- Keeps a mower's battery pack from rattling, and takes up the tolerance between the pack and the bridge over it.
- The pack weighs 380 g, is 72 × 62 mm in plan, and goes in from below. Its long top edges are rounded to 8 mm.
- Datum: the middle of the pack's top. A plug stands on it from x = 27.5 mm outward, on one side only.
- Four ribs of the bridge, 2 mm wide, run across at x = ±8 and ±24 mm. Their edges are 2.8 mm above the pack.
- With the mower on its back for a blade change, the pack's 3.7 N rests on the ribs through this part.
- It must stay with the pack when that is taken out.
- Dry, 0 to 60 °C; 30,000 a year.

A gap of 2.8 mm that varies from mower to mower calls for something soft and thicker than the gap. Foam 4 mm thick is squeezed by 30%, so it still presses when the gap comes out a little large.

The outline follows the pack. It is 46 mm wide, exactly the flat between the two rounded edges, so it sticks down over its whole area. It is 53 mm long, which covers the outer ribs at 25 mm with 1.5 mm to spare and stops 1 mm short of the plug. The 4 mm corners keep it from peeling.

With the mower upside down the ribs press on about 370 mm² of foam. That is only 0.01 MPa.

It is cut from self-adhesive sheet with a steel-rule die and stuck to the pack, so it leaves and returns with it.

CAD program (FreeCAD, mm):

```python
"""Battery pad."""

import FreeCAD as App
import Part
from FreeCAD import Vector

PAD_FREE = 4


def oblong(x0, x1, y0, y1, z0, z1, radius):
    """A block from z0 to z1 with rounded upright edges."""
    block = Part.makeBox(x1 - x0, y1 - y0, z1 - z0, Vector(x0, y0, z0))
    upright = [e for e in block.Edges if abs(e.CenterOfMass.z - (z0 + z1) / 2) < 1e-6]
    return block.makeFillet(radius, upright)


result = oblong(-26.5, 26.5, -23, 23, 0, PAD_FREE, 4)
Part.show(result)
```
